Please design the stay that holds the rear of a robot's plastic belly shell to its frame. One sits under each of two aluminium rails, so we need 60 a year.

Datum is the point on the rail's underside, in the middle of its 30 mm width, above the fixing. The rail's wall is 3 mm, and its long edges are rounded by 3 mm. At the datum the shell's inner face lies 35.1 mm below the rail, and it rises toward the rear at 15.2 degrees. An M6 x 16 screw comes from below, square to the shell, and crosses the inner face 0.8 mm ahead of the datum. It passes a 2 mm washer and a 3 mm long spacer, 10 mm across, which stands in a 13 mm hole of the shell and must bear on your part.

The shell weighs under 8 kg and hangs on eight such screws. Allow for shocks of 5 g, about 50 N each. Road spray can reach the joint.

Fifty newtons are nothing for a metal block, so the slanted foot decides the shape. Sawn bar would need a mitre cut and a stop for its angle. Cut by laser from 20 mm plate, the profile carries the 15.2 degree slope by itself. The same piece fits both rails. 6061-T6 welds to the aluminium rail.

The block is 38 mm tall in front and 32 mm behind. Its foot measures 24 mm along the slope and 20 mm across. The 2 mm corner radii leave 19.9 mm of the 24 flat, at least 9.4 mm each way from the screw's middle, so it covers the shell's 13 mm hole and gives the spacer a full seat. Across the rail, 20 mm leaves 5 mm on each side for the weld. Only 2 mm of that is flat before the rail's edge rounds off, but a 3 mm fillet still fits, as the edge has fallen by only 0.2 mm at its toe.

The M6 thread is square to the foot, which needs a jig for drilling. It is 16 mm deep, and the screw enters 11 mm, so it can't bottom before it clamps.

CAD program (FreeCAD, mm):

```python
"""Rear hull stay. It lies on its side: x runs aft, y up and z across the rail. The datum under the rail is at (0, 0, 10)."""

import FreeCAD as App
import Part
from FreeCAD import Vector
from math import radians, tan

SIDES = (1, -1)
PITCH = {3: 0.5, 4: 0.7, 5: 0.8, 6: 1, 8: 1.25, 10: 1.5, 12: 1.75}
TUBE = 30
UPPER_Z = 535
TUBE_FOOT = UPPER_Z - TUBE / 2
HULL_STAY_Y, HULL_STAY = (72, 955), (24, 20)
WALL, EDGE_R = 3, 10
BELT = [(-115, 582), (58, 496), (280, 462), (714, 432), (1234, 588)]  # (y, z) of the deck's lower edge
BAND_H = 26
HULL_APEX = (0, 550, -6000)
HULL_PLAN = [(144, -59), (287, 49), (309, 90), (343, 281), (374, 715), (230, 1083), (106, 1155)]  # (x, y), 7 mm inside the edge of the deck, the shell above this one
HULL_LIFT = (0, 12, 12, 12, 11, 0, 0)  # the band under the belt is this much narrower at each corner, and the tyres rise into that room


def skirt(edge, z, apex):
    """The corners of an edge carried on to height z, with 3 degrees of draft and more."""
    top = Vector(*apex)
    return [top + (Vector(*p) - top) * ((z - top.z) / (p[2] - top.z)) for p in edge]


def belt_z(y):
    (y0, z0), (y1, z1) = next(pair for pair in zip(BELT, BELT[1:]) if y <= pair[1][0])
    return z0 + (z1 - z0) * (y - y0) / (y1 - y0)


HULL_EDGE = [skirt([p], p[2] + lift, HULL_APEX)[0] for p, lift in zip(((x, y, round(belt_z(y)) - BAND_H + EDGE_R) for x, y in HULL_PLAN), HULL_LIFT)]


def plate(points, thickness, radius):
    """Laser-cut plate on z = 0."""
    corners = [Vector(x, y, 0) for x, y in points]
    face = Part.Face(Part.makePolygon(corners + corners[:1]))
    solid = face.extrude(Vector(0, 0, thickness))
    return solid.makeFillet(radius, [e for e in solid.Edges if e.BoundBox.ZLength > thickness / 2])


def stay_foot(y):
    """Where a hull stay meets the hull, with z pointing out; the stay lies flat, its x runs aft and its y up to the rail."""
    # the hull's flat rear underside spans these two corners and their mirror images
    a, b = HULL_EDGE[4:6]
    out = Vector(b.z - a.z, a.y - b.y, 0).normalize()
    skin_z = a.z + (b.z - a.z) * (y - a.y) / (b.y - a.y) + EDGE_R / out.y
    position = Vector(0, skin_z - TUBE_FOOT, HULL_STAY[1] / 2) - out * WALL
    x_dir = Vector(0, 0, 1)
    return App.Placement(position, App.Rotation(x_dir, out.cross(x_dir), out, "ZXY"))


def tapped_hole(d, depth):
    """A blind tapped hole down from z = 0, drilled three pitches deeper."""
    core, floor = (d - PITCH[d]) / 2, -depth - 3 * PITCH[d]
    tip = core / tan(radians(59))
    thread = Part.makeCylinder(d / 2, depth, Vector(0, 0, -depth))
    drill = Part.makeCylinder(core, -depth - floor, Vector(0, 0, floor))
    point = Part.makeCone(0, core, tip, Vector(0, 0, floor - tip))
    return thread.multiFuse([drill, point]).removeSplitter()


y = HULL_STAY_Y[1]

foot = stay_foot(y)
fore, aft = [tuple(foot.multVec(Vector(0, s * HULL_STAY[0] / 2, 0)))[:2] for s in SIDES]
stay = plate([fore, aft, (aft[0], 0), (fore[0], 0)], HULL_STAY[1], 2)
stay = stay.cut(tapped_hole(6, 16).transformed(foot.toMatrix()))

result = stay
Part.show(result)
```
